- Right-handed propeller for an underwater thruster that works equally ahead and astern.
- Datum: the hub's front face, which seats on a stainless washer of 30 mm diameter.
- Shaft: 11.96 mm across, ending 49 mm behind the datum. A 4 × 24 mm cross pin, centred 4 mm behind the datum, drives the hub.
- Rear: a 50 mm cone with a spigot 3 mm long enters the bore. An M6 screw through it into the shaft clamps the hub.
- Nozzle: bore 170 mm, parallel from 12 to 44 mm behind the datum.
- Motor: 4.6 N m at 1,900 rpm, 10 N m at peak.
- Thrust wanted: 240 N with the nozzle.
- Sea water with sand, to 100 m.
- Nine a year.

Nine a year do not pay for a mould or a casting pattern, so I mill it from a turned 6061-T6 blank and hard anodise it against sand. The three blades do not overlap seen along the shaft, so a ball cutter reaches everything from the two ends. A hard coat 0.05 mm thick grows by half of that on each wall and closes the bore by 0.05 mm, more than its 0.04 mm of play on the shaft. So the bore is reamed to 12.05 mm before anodising; the 12 mm in the model is its finished size.

The diameter is 166 mm, which leaves 2 mm to the nozzle. Pitch is 135 mm. The sections are lenses, the same ahead and astern, from 10 mm thick inside the hub to about 3 at the tip, with round edges. Fillets of 4.5 mm join them to the hub. The blades sit 27 mm behind the datum, in the parallel part of the nozzle.

The hub is 54 mm long. The cone's spigot then ends 2 mm short of the shaft, so the screw clamps the hub and not the shaft's end.

A slot 4.2 mm wide and 6.5 deep takes the pin. At 10 N m each half of the pin presses with about 560 N, or 23 MPa.

The model, in build123d:

```python
"""Right propeller."""

import math
from build123d import *

SHAFT_END_D = 12
SEAT_BREAK = 0.3
PROP_D, PROP_PITCH, BLADES, PROP_HUB_D, PROP_L, PROP_ROOT_R = 166, 135, 3, 50, 54, 4.5
BLADE = ((16, 30, 10, 2.4), (40, 48, 7, 1.2), (62, 66, 5, 1), (86, 78, 3, 1))  # radius, chord, thickness in the middle and at the edges
PROP_SLOT = (30, 4.2, 6.5)  # length, width, depth
Z = Vector(0, 0, 1)
UP = (Align.CENTER, Align.CENTER, Align.MIN)
SIDES = (-1, 1)


def polar(radius, angle, z=0):
    return Vector(radius * math.cos(math.radians(angle)), radius * math.sin(math.radians(angle)), z)


def rims(builder, z, diameter=None):
    """The round edges about the z axis at that height."""
    edges = builder.edges().filter_by(GeomType.CIRCLE).filter_by(lambda e: (e.arc_center - Z * z).length < 1e-4)
    return edges.filter_by(lambda e: diameter is None or abs(2 * e.radius - diameter) < 1e-4)


def step(diameter, z0, z1, mode=Mode.ADD):
    """One diameter of a turned piece, between two heights."""
    with Locations((0, 0, z0)):
        Cylinder(diameter / 2, z1 - z0, align=UP, mode=mode)


def lens(chord, thickness, edge):
    """Two flat arcs that run into round edges: a foil that is the same ahead and astern."""
    reach, rise = (chord - edge) / 2, (thickness - edge) / 2
    x, y, _ = Vector(reach, 0) + polar(edge / 2, 90 - 2 * math.degrees(math.atan(rise / reach)))
    with BuildSketch() as section:
        with BuildLine():
            for side in SIDES:
                ThreePointArc((side * x, side * y), (0, side * thickness / 2), (-side * x, side * y))
                ThreePointArc((side * x, -side * y), (side * chord / 2, 0), (side * x, side * y))
        make_face()
    return section.sketch


with BuildPart() as blade:
    for radius, *section in BLADE:
        with BuildSketch(Plane.YZ.offset(radius)), Locations((0, PROP_L / 2)):
            add(lens(*section), rotation=math.degrees(math.atan(PROP_PITCH / (2 * math.pi * radius))))
    loft()
    Cylinder(PROP_D / 2, PROP_L, align=UP, rotation=(0, 0, 180), mode=Mode.INTERSECT)
with BuildPart() as propeller:
    Cylinder(PROP_HUB_D / 2, PROP_L, align=UP, rotation=(0, 0, 180))
    with PolarLocations(0, BLADES):
        add(blade.part)
    roots = propeller.edges().filter_by(lambda e: e.geom_type == GeomType.BSPLINE and all(abs(math.hypot((e @ t).X, (e @ t).Y) - PROP_HUB_D / 2) < 0.01 for t in (0, 0.5)))
    fillet(roots, PROP_ROOT_R)
    step(SHAFT_END_D, 0, PROP_L, Mode.SUBTRACT)
    chamfer(rims(propeller, 0) + rims(propeller, PROP_L), SEAT_BREAK)
    with BuildSketch():
        SlotOverall(*PROP_SLOT[:2])  # takes the drive pin
    extrude(amount=PROP_SLOT[2], mode=Mode.SUBTRACT)

result = propeller.part
```
